Lower front cover of a spraying drone; it also carries the compass. Origin on the ground in the middle of the four motors, x forward, z up, mm.

- Hangs under a frame plate, underside z 234, by M3 screws from below at (178, ±96) and (216, ±91.5).
- Meets the canopy's edge, in side view (150, 271), (204, 260), (300, 277); plan (150, ±134), (204, ±131.5), (286, ±63).
- A pump housing fills x 119–251, y ±81 below the plate. It comes off downward while this cover stays on.
- Arm tubes, 28 across, leave the frame along the diagonals at z 256.
- A screwdriver must reach (258, ±57) from below.
- Compass: 22x22x6, 5 g, at y 0, z 255, at least 100 ahead of the power terminals at x 164.
- No magnetic material. Rain, sun, pesticide.

1,000 are needed a year.

ASA is non-magnetic and stands sun and rain. At this number it is injection-moulded, with a 2 mm wall.

The sides lean inward below the canopy's edge, so the part can't be moulded in one piece with the canopy. The closed recesses in its front corners would hold it in a mould that opens vertically. It is drawn along x instead. That would leave the flat screw shelves without draft, so they thicken from 2 mm at the back to 3.4 mm in front, where they meet the recesses, and the part lies about half a degree off in the mould. Each shelf face then has 0.55°.

The shelves end 85 to 86.5 mm from the middle, outside the pump housing. The underside stays open, so the housing drops out and the screwdriver reaches the nose.

The rear rim slants forward as it goes down and passes about 1.4 mm clear of the arm tubes. The compass is glued inside the sloping front wall, some 110 mm ahead of the terminals. Each front corner has a shallow closed recess with a blunted lip.

The part in CadQuery (millimetres):

```python
"""Chin. The canopy's lower half. It leans in, so it is a moulding of its own."""

import math
import cadquery as cq

ARM_Z = 256
WALL = 2
INSIDE_R, ROOT_R = WALL / 2, WALL / 4  # in the covers' inside corners, and at the roots of ribs and bosses
M3_CLEAR = 3.4
PLATE, FRAME_GAP = 2, 40
FLOOR_Z = ARM_Z - FRAME_GAP / 2
DECK_Z = ARM_Z + FRAME_GAP / 2
BELLY_Z, TOP_Z = FLOOR_Z - PLATE, DECK_Z + PLATE
CANOPY_SEAM = [(60, TOP_Z + 0.2), (146, TOP_Z + 0.2), (150, 271), (204, 260), (300, 277)]
CHIN_RIM = [(150, 271), (163, 241), (177, 201), (223, 201), (300, 238)]
CHIN_SCOOP = [(70, 266), (121, 256), (121, 240), (99, 211), (70, 227)]
CHIN_SCREWS = [(178, 96), (216, 91.5)]
UP = (0, 0, 1)


def tan(degrees):
    return math.tan(math.radians(degrees))


def pairs(points):
    return [(x, side * y) for x, y in points for side in (-1, 1)]


def facet(body, point, normal, inset=0):
    """Cuts away what lies outside a plane."""
    plane = cq.Plane(origin=point, normal=normal)
    outside = cq.Workplane(plane).workplane(offset=-inset).rect(1000, 1000).extrude(500)
    return body.cut(outside)


def facet_pair(body, point, normal, inset=0):
    for side in (1, -1):
        body = facet(body, (point[0], side * point[1], point[2]), (normal[0], side * normal[1], normal[2]), inset)
    return body


def new_edges(body, *parts):
    """Selects the edges of body that run along no edge of the parts it was made from."""
    old = cq.Compound.makeCompound([e for part in parts for e in part.edges().vals()])
    return body.edges().filter(lambda e: cq.Vertex.makeVertex(*e.positionAt(0.5).toTuple()).distance(old) > 1e-3)


CHIN_SCOOP_FLOOR = ((276, 70, 268), (0.58, 0.80, -0.15))
CHIN_FRONT = ((286, 0, 275), (1, 0, -0.31))


def chin_body(inset=0):
    body = cq.Workplane().box(180, 280, 130, centered=(False, True, False)).translate((120, 0, 170))
    body = facet(body, *CHIN_FRONT, inset)
    body = facet_pair(body, (286, 63, 275), (0.64, 0.765, -0.11), inset)
    body = facet_pair(body, (204, 131.7, 260), (0.04, 1, 0), inset)
    body = facet_pair(body, (203, 131.7, 241), (0.15, 0.85, -0.5), inset)
    return body.edges().filter(lambda e: 125 < e.Center().x and 175 < e.Center().z < 295).fillet(5 - inset)


def scoop_section(x, r, inset):
    """The scoop's outline at x, with round corners, drawn in by inset."""
    wire = cq.Wire.makePolygon([cq.Vector(y, z) for y, z in CHIN_SCOOP[::-1]], close=True)
    wire = wire.offset2D(-inset, "intersection")[0]
    return wire.fillet2D(r, wire.Vertices()).moved(cq.Location(cq.Plane.named("YZ", (x, 0, 0))))


def chin_scoop(inset=0):
    sections = [scoop_section(x, 4 + inset, (292 - x) * tan(1.2) - inset - 1) for x in (292, 180)]
    scoop = cq.Workplane(obj=cq.Solid.makeLoft(sections, True))
    point, normal = CHIN_SCOOP_FLOOR
    scoop = facet(scoop, point, tuple(-n for n in normal), -inset)
    if not inset:
        floor = cq.selectors.DirectionMinMaxSelector(cq.Vector(*normal), directionMax=False)
        scoop = scoop.faces(floor).edges().fillet(INSIDE_R)
    return scoop.mirror("XZ", union=True)


CHIN_SHELF_X, CHIN_LEAN, CHIN_TOP = (170, 260), 0.55, 273.8


def shelf_underside(x):
    return BELLY_Z - 2 - (x - CHIN_SHELF_X[0]) * tan(2 * CHIN_LEAN)


inner_body, inner_scoop = chin_body(WALL), chin_scoop(WALL)
room = new_edges(inner_body.cut(inner_scoop), inner_body, inner_scoop).fillet(INSIDE_R)
for side in (-1, 1):  # shelves that are screwed under the bottom plate
    x0, x1 = CHIN_SHELF_X
    shelf = (
        cq.Workplane(origin=(0, 0, BELLY_Z))
        .polyline([(x0, side * 86.5), (x1, side * 85), (x1, side * 140), (x0, side * 140)])
        .close()
        .extrude(-6)
    )
    shelf = facet(shelf, (x0, 0, shelf_underside(x0)), (-tan(2 * CHIN_LEAN), 0, -1))
    room = new_edges(room.cut(shelf), room, shelf).filter(lambda e: e.Length() > 5).fillet(ROOT_R)

hollow, scoop = chin_body().cut(room), chin_scoop()
chin = new_edges(hollow.cut(scoop), hollow, scoop).fillet(ROOT_R)  # the scoops' lips are blunt

side_view = [*CHIN_RIM, *[(x, z - 0.1) for x, z in CANOPY_SEAM[:2:-1]]]
chin = chin.intersect(cq.Workplane("XZ").polyline(side_view).close().extrude(150, both=True))
chin = facet(chin, (0, 0, CHIN_TOP), UP)

screw_holes = (
    cq.Workplane(origin=(0, 0, BELLY_Z))
    .pushPoints(pairs(CHIN_SCREWS))
    .circle(M3_CLEAR / 2)
    .extrude(5, both=True)
)
result = chin.cut(screw_holes)
```
